What the operator sees and touches on our control console sits on this piece: a level top with two signal lamps, and a desk that slopes down 40 degrees with a touch screen, four buttons and a buzzer. The need is 150 a year, and the console must meet IP54.

The console is 420 mm wide. The level part runs 265.5 mm from the back to the knee, and the desk covers a further 270 mm, measured level. The side walls under it follow the same line. The console's two front corners are bevelled 30 x 30 mm in plan.

Positions are from the middle line:
- Lamps, 22 mm thread: 127.5 mm from the back, 120 mm either side.
- Touch screen, 2.4 kg, centred 143 mm down the slope from the knee. Its body behind the panel is 304 wide and 236 high; four M4 screws sit on 321 x 180 mm.
- Buttons and buzzer, 22 mm thread: 312 mm down the slope, 62 mm apart.

Water and dust settle on this surface first, so I avoid a seam where the level part meets the desk. Both are one sheet of 2 mm DC01 with a single 40 degree bend at 2 mm inside radius. Two sheets would need a sealed or ground weld across the most visible edge.

The laser cuts all openings in the flat blank. The screen's cutout is 306 x 238 mm, 1 mm clear of its body all round, and leaves 57 mm of sheet on each side. The holes for 22 mm threads are 22.5 mm. Between the cutout and the row of controls about 39 mm of metal remains, which keeps the desk stiff when a button is pressed.

The desk's lower corners are cut off to follow the bevelled front. The outer edges have no flanges: they lie on the walls and are welded there, and the whole console is then powder-coated.

The model, in FreeCAD:

```python
"""Console top."""

import math
import FreeCAD as App
import Part
from FreeCAD import Vector

SHEET, SEAM = 2, 1
CABINET_HALF = 210
CONSOLE_SEAM = 272
DESK_KNEE = 538
CONSOLE_END = 808
DESK_SLOPE, BEVEL = 40, 30
LAMP_X = 400
LAMP_Y = 120
SCREEN_AT = 143
SCREEN_CUTOUT = (238, 306)
SCREEN_SCREWS = (180, 321)
BUTTON_AT = 312
BUTTON_PITCH = 62
BUTTON_HOLE = 22.5
CLEARANCE = {3: 3.4, 4: 4.5, 5: 5.5, 6: 6.6, 8: 9, 10: 11, 14: 15.5}


def grid(wide, high, x=0, y=0):
    """The corners of a rectangle, anticlockwise."""
    return [(x + p * wide / 2, y + q * high / 2) for p, q in ((-1, -1), (1, -1), (1, 1), (-1, 1))]


def prism(corners, start, end):
    """Extrudes a polygon between two heights."""
    points = [Vector(x, y, start) for x, y in corners]
    return Part.Face(Part.makePolygon(points + points[:1])).extrude(Vector(0, 0, end - start))


def holes_of(d, spots):
    return [Part.makeCylinder(d / 2, SHEET + 2, Vector(x, y, -1)) for x, y in spots]


def both_sides(xs, y):
    return [(x, s * y) for x in xs for s in (1, -1)]


SETBACK = 2 * SHEET
INNER_KNEE = DESK_KNEE - SHEET * math.tan(math.radians(DESK_SLOPE / 2))
BEVEL_START = CONSOLE_END - BEVEL
BUTTON_YS = [k * BUTTON_PITCH for k in range(-2, 3)]


def console_top():
    """Its outer face is z = SHEET, its back edge x = 272.5 and its middle line y = 0; the desk folds down."""
    setback = SETBACK * math.tan(math.radians(DESK_SLOPE / 2))
    start, knee, wide = CONSOLE_SEAM + SEAM / 2, DESK_KNEE - setback, 2 * CABINET_HALF

    def down(x):
        return knee + (x - INNER_KNEE) / math.cos(math.radians(DESK_SLOPE)) - setback / 2

    panel = Part.makeBox(knee - start, wide, SHEET, Vector(start, -CABINET_HALF, 0))
    panel = panel.cut(holes_of(BUTTON_HOLE, both_sides([LAMP_X], LAMP_Y)))

    # The axis of the bend
    axis, along = Vector(knee, 0, -SHEET), Vector(0, 1, 0)
    edge = Part.Face(Part.makePolygon([
        Vector(knee, -CABINET_HALF, 0),
        Vector(knee, CABINET_HALF, 0),
        Vector(knee, CABINET_HALF, SHEET),
        Vector(knee, -CABINET_HALF, SHEET),
        Vector(knee, -CABINET_HALF, 0),
    ]))
    bend = edge.revolve(axis, along, DESK_SLOPE)

    # The desk is cut flat, then turned down about the bend
    corners = [
        (knee, -CABINET_HALF),
        (down(BEVEL_START), -CABINET_HALF),
        (down(CONSOLE_END), BEVEL - CABINET_HALF),
        (down(CONSOLE_END), CABINET_HALF - BEVEL),
        (down(BEVEL_START), CABINET_HALF),
        (knee, CABINET_HALF),
    ]
    screen_x = knee + SCREEN_AT - setback
    button_x = knee + BUTTON_AT - setback
    screen = prism(grid(*SCREEN_CUTOUT, screen_x), -1, SHEET + 1)
    screen = screen.makeFillet(3, [e for e in screen.Edges if e.BoundBox.ZLength > SHEET])
    cutouts = [
        screen,
        *holes_of(CLEARANCE[4], grid(*SCREEN_SCREWS, screen_x)),
        *holes_of(BUTTON_HOLE, [(button_x, y) for y in BUTTON_YS]),
    ]
    desk = prism(corners, 0, SHEET).cut(cutouts)
    desk.rotate(axis, along, DESK_SLOPE)

    return panel.multiFuse([bend, desk]).removeSplitter()


result = console_top()
Part.show(result)
```
